Along the top of a machining robot's forearm runs a thin signal lead to the tool. Design the guard that keeps chips and knocks off it and carries the tool's plug bracket.

Datum: the forearm's centre line, level with the rear pair of screw seats.

- Screw seats, M8, on upright faces 141 mm to each side: one pair 38 mm below the centre line, and a third on the left, 95 mm ahead and 5 mm above.
- Between them the forearm is nearly round, about 137 mm in radius.
- The lead lies up to 165 mm above the centre line, from 221 mm behind to 175 mm ahead, and strays 69 mm to the right. It then climbs 84 mm to the right, 217 mm ahead, and turns in to its plug on the bracket, which it enters 28 mm to the right, 203 mm ahead and 201 mm above the centre line.
- The plug bracket needs two M5 holes, 28 mm apart across, 215 mm ahead.
- Cutting fluid all day; 300 a year.

One folded sheet can bridge the round forearm and reach the upright seats on both sides. The flat top is 140 mm wide, enough to cover the lead where it strays furthest. Its underside lies 173 mm above the centre line, 8 mm clear of the lead.

From the top's edges the flanks fall at 55°, and a second bend of 35° turns them upright into tabs against the seats. All four bends are parallel, so a plain press brake makes them, tabs first.

The guard runs from 237 mm behind to 267 mm ahead. In front it tapers to 68 mm, so the lead can climb past its edge to the plug.

Steel S355, 2 mm thick, takes knocks from castings and chips, and the folds stiffen it. Laser cutting makes the outline and all the holes in one go with no tooling, and paint keeps the fluid off.

The only holes are the five for screws, three in the tabs and two in the top. Both flanks are closed, as even a 9 mm hole there would let chips in to the lead.

The part in FreeCAD (millimetres):

```python
"""Top guard. x points forward, y left and z up.

The origin lies on the underside of the flat top, 345 mm behind the brief's datum and 173 mm above it.
GUARD_TOP and the heights in GUARD_SCREWS count from 245 mm below the forearm's centre line.
"""

import math
import FreeCAD as App
import Part
from FreeCAD import Vector

THREADS = {3: (0.5, 2.5, 3.4, 5.5, 2.5), 4: (0.7, 3.3, 4.5, 7, 3), 5: (0.8, 4.2, 5.5, 8.5, 4), 6: (1, 5, 6.6, 10, 5), 8: (1.25, 6.8, 9, 13, 6),
           10: (1.5, 8.5, 11, 16, 8), 12: (1.75, 10.2, 13.5, 18, 10), 16: (2, 14, 17.5, 24, 14), 20: (2.5, 17.5, 22, 30, 17)}

GUARD_Y, GUARD_SCREWS = 141, [(345, 207), (440, 250)]


def outline(corners):
    """A closed wire through corners (x, y[, radius])."""
    ends, edges = [], []
    for before, here, after in zip([corners[-1], *corners[:-1]], corners, [*corners[1:], corners[0]]):
        p, r = Vector(here[0], here[1], 0), here[2] if len(here) > 2 else 0
        if not r:
            ends.append((p, None, p))
            continue
        a = (Vector(before[0], before[1], 0) - p).normalize()
        b = (Vector(after[0], after[1], 0) - p).normalize()
        half = a.getAngle(b) / 2
        middle = p + (a + b).normalize() * (r / math.sin(half) - r)
        ends.append((p + a * (r / math.tan(half)), middle, p + b * (r / math.tan(half))))
    for (start, middle, end), after in zip(ends, [*ends[1:], ends[0]]):
        if middle:
            edges.append(Part.Arc(start, middle, end).toShape())
        if (end - after[0]).Length > 1e-6:
            edges.append(Part.makeLine(end, after[0]))
    return Part.Wire(edges)


K_FACTOR = 0.38


def allowance(t, angle):
    return math.radians(angle) * t * (1 + K_FACTOR)


def unfold(t, corners):
    """From corners (distance along the underside, angle down): the bends in the flat, and a function that lays a distance flat."""
    loss = [2 * t * math.tan(math.radians(angle) / 2) - allowance(t, angle) for _, angle in corners]

    def flat(s):
        return s - sum(d * (1 if s > c else 0.5) for (c, _), d in zip(corners, loss) if s >= c)

    return [(flat(c), angle) for c, angle in corners], flat


def folded(t, corners, holes, bends):
    """The sheet folded down on both sides. holes: (x, y, d); bends: (y, angle)."""
    blank = Part.Face(outline(corners)).extrude(Vector(0, 0, t))
    blank = blank.cut([Part.makeCylinder(d / 2, 3 * t, Vector(x, y, -t)) for x, y, d in holes])

    def strip(a, b):
        return blank.common(Part.makeBox(4000, abs(b - a), 3 * t, Vector(-2000, min(a, b), -t))).Solids

    first = bends[0][0] - allowance(t, bends[0][1]) / 2
    parts = strip(-first, first)
    for side in (-1, 1):
        place = App.Placement()
        for (y, angle), after in zip(bends, [*bends[1:], (2000, 0)]):
            half = allowance(t, angle) / 2
            start = side * (y - half)
            hinge = Vector(0, start, -t)
            xs = [v.X for v in strip(start, side * (y + half))[0].Vertexes]
            x0, x1 = min(xs), max(xs)
            edge = Part.Face(Part.makePolygon([Vector(x0, start, 0), Vector(x1, start, 0), Vector(x1, start, t),
                                               Vector(x0, start, t), Vector(x0, start, 0)]))
            parts.append(edge.revolve(hinge, Vector(-side, 0, 0), angle).transformed(place.toMatrix()))
            turn = App.Placement(Vector(0, 0, 0), App.Rotation(Vector(1, 0, 0), -side * angle), hinge)
            place = place * turn * App.Placement(Vector(0, -2 * side * half, 0), App.Rotation())
            panel = strip(side * (y + half), side * (after[0] - allowance(t, after[1]) / 2))
            parts += [s.transformed(place.toMatrix()) for s in panel]
    return parts[0].multiFuse(parts[1:]).removeSplitter()


def screw_holes(points, screw):
    return [(x, y, THREADS[screw][2]) for x, y in points]


GUARD_TOP, GUARD_HALF, GUARD_FOLD = 418, 70, 55
GUARD_FLANK = (GUARD_Y - GUARD_HALF) / math.cos(math.radians(GUARD_FOLD))
bends, flat = unfold(2, [(GUARD_HALF, GUARD_FOLD), (GUARD_HALF + GUARD_FLANK, 90 - GUARD_FOLD)])


def on_tab(z):
    return flat(GUARD_HALF + GUARD_FLANK + GUARD_TOP - GUARD_FLANK * math.sin(math.radians(GUARD_FOLD)) - z)


upper, lower = flat(GUARD_HALF), flat(GUARD_HALF + GUARD_FLANK)
guard_half = [(108, upper + 8), (324, lower - 8), (324, on_tab(188), 8), (358, on_tab(188), 8), (468, on_tab(236), 10),
              (474, lower + 8), (474, lower - 8), (531, upper + 8), (531, upper - 8), (612, 34, 6)]
TOOL_BRACKET_SCREWS = [(560, -14), (560, 14)]
guard_holes = [*screw_holes([(x, on_tab(z)) for x, z in GUARD_SCREWS] + [(GUARD_SCREWS[0][0], -on_tab(GUARD_SCREWS[0][1]))], 8),
               *screw_holes(TOOL_BRACKET_SCREWS, 5)]

result = folded(2, guard_half + [(x, -y, *r) for x, y, *r in guard_half[::-1]], guard_holes, bends)
Part.show(result)
```
